A track drive's gearbox must be joined to the side frame and line up with the bearing of the sprocket shaft. From the gearbox's face: it has an 80 mm pilot, 8 mm high, and four M6 threads on a 100 mm circle, at 45 degrees. The frame's face is 14 mm away; its plates are 20 mm thick with a 71 mm opening. Behind them, at 34 mm, sits a bearing housing with a 70 mm bore and eight M8 threads on a 130 mm circle, the first at 0 degrees. A 40 mm shaft runs through the middle. Peak torque is 280 N m, mud and water get everywhere, and 200 are needed each year.

Everything that matters here is round and on one axis, so I turn it from 6061. The gearbox's pilot sits in an 80 mm recess, 8.5 mm deep. On the other side a 69.96 mm spigot, 27 mm long, passes through both plates and enters the housing's bore by 7 mm. The plates' opening is looser, so the spigot alone does the centring. Its 50 mm bore leaves 5 mm round the shaft.

The disc is 14 mm thick and 160 mm across. Four M6 screws hold it to the gearbox; at 280 N m each sees 280 / 0.05 / 4 = 1.4 kN. Their heads would keep the frame off, so they sink into 11 mm counterbores, 7 mm deep, with 7 mm of metal left beneath.

Eight 9 mm holes let long M8 screws clamp flange, plates and housing together. Between counterbores and M8 holes 5 mm remains.

CAD program (build123d, mm):

```python
"""Gearbox flange."""

import math
from collections import namedtuple
from build123d import *

Z = Vector(0, 0, 1)
PITCH = {3: 0.5, 4: 0.7, 5: 0.8, 6: 1, 8: 1.25, 10: 1.5, 12: 1.75, 16: 2}
CLEAR = {3: 3.4, 4: 4.5, 5: 5.5, 6: 6.6, 8: 9, 10: 11, 12: 13.5, 16: 19}
LEAD_IN = 1
FIT = 0.02
HUB_PCD = 130
GEAR_FLANGE_T = 14
GEAR_PCD = 100
GEAR_PILOT = 80
HOUSING_BORE = 70
GEAR_SPIGOT_L = 27
SUNK_HEAD = 11.2


def polar(r, angle):
    return r * math.cos(math.radians(angle)), r * math.sin(math.radians(angle))


def ring(pcd, count, start=0, centre=(0, 0)):
    return [tuple(c + v for c, v in zip(centre, polar(pcd / 2, start + 360 * k / count))) for k in range(count)]


def at(x, y, z, up=Z, right=None):
    return Plane((x, y, z), x_dir=right, z_dir=up).location


def corner(before, point, after, r):
    """Start, middle and end of the arc that rounds a corner."""
    a, b = (before - point).normalized(), (after - point).normalized()
    half = math.radians(a.get_angle(b)) / 2
    return point + a * (r / math.tan(half)), point + (a + b).normalized() * (r / math.sin(half) - r), point + b * (r / math.tan(half))


def outline(points, plane=Plane.XY):
    """A sketch through corners (u, v) or (u, v, radius)."""
    if sum(a[0] * b[1] - b[0] * a[1] for a, b in zip(points, points[1:] + points[:1])) < 0:
        points = points[::-1]
    spots = [Vector(p[0], p[1]) for p in points]
    arcs = [corner(spots[k - 1], spots[k], spots[(k + 1) % len(spots)], p[2]) if len(p) > 2 and p[2] else (spots[k],) for k, p in enumerate(points)]
    edges = []
    for arc, following in zip(arcs, arcs[1:] + arcs[:1]):
        if len(arc) > 1:
            edges.append(Edge.make_three_point_arc(*arc))
        if (arc[-1] - following[0]).length > 1e-5:
            edges.append(Edge.make_line(arc[-1], following[0]))
    return plane * Face(Wire(edges))


def half_section(points):
    """The sketch of a turned piece, (radius, z), to revolve about Z."""
    return outline(points, Plane.XZ)


Bore = namedtuple("Bore", "kind at along d depth pitch spare", defaults=[None, 3])


def drilled(hole):
    """Diameter and depth of the drill that makes a hole."""
    pitch = hole.pitch or PITCH.get(hole.d, 0)
    if hole.kind.startswith("tap"):
        return round((hole.d - pitch) * 20 + 0.01) / 20, hole.depth + hole.spare * pitch
    return (hole.d - 0.2, hole.depth + 1) if hole.kind == "ream" else (hole.d, hole.depth)


def bore(holes):
    """Drilled, countersunk, reamed and tapped holes in the piece that is being built."""
    for hole in holes:
        d, depth = drilled(hole)
        step = [(d / 2, hole.depth), (d / 2, depth)] if d < hole.d else []
        point = 0 if hole.kind == "flat" else d / 2 / math.tan(math.radians(59))
        mouth = [(SUNK_HEAD / 2, -1), (SUNK_HEAD / 2, 0), (d / 2, (SUNK_HEAD - d) / 2)] if hole.kind == "sunk" else [(hole.d / 2, -1)]
        profile = half_section([(0, -1), *mouth, (hole.d / 2, hole.depth), *step, (0, depth + point)])
        add(at(*hole.at, hole.along) * Solid.revolve(profile, 360, Axis.Z), mode=Mode.SUBTRACT)


GEAR_RECESS, GEAR_SPIGOT_R, GEAR_SPIGOT_END, GEAR_SPIGOT_BORE = 8.5, (HOUSING_BORE - 2 * FIT) / 2, GEAR_FLANGE_T + GEAR_SPIGOT_L, 50
GEAR_FLANGE_PROFILE = [(GEAR_PILOT / 2 + 0.5, 0), (79, 0), (80, 1), (80, GEAR_FLANGE_T), (GEAR_SPIGOT_R, GEAR_FLANGE_T), (GEAR_SPIGOT_R, GEAR_SPIGOT_END - LEAD_IN),
                       (GEAR_SPIGOT_R - LEAD_IN, GEAR_SPIGOT_END), (GEAR_SPIGOT_BORE / 2, GEAR_SPIGOT_END), (GEAR_SPIGOT_BORE / 2, GEAR_RECESS),
                       (GEAR_PILOT / 2, GEAR_RECESS), (GEAR_PILOT / 2, 0.5)]
GEAR_FLANGE_HOLES = ([Bore("drill", (*p, GEAR_FLANGE_T), -Z, CLEAR[8], GEAR_FLANGE_T + 1) for p in ring(HUB_PCD, 8)]
                     + [Bore(kind, (*p, GEAR_FLANGE_T), -Z, d, depth) for kind, d, depth in (("drill", CLEAR[6], GEAR_FLANGE_T + 1), ("flat", 11, 7))
                        for p in ring(GEAR_PCD, 4, 45)])

with BuildPart() as flange:
    revolve(half_section(GEAR_FLANGE_PROFILE))
    bore(GEAR_FLANGE_HOLES)

result = flange.part
```
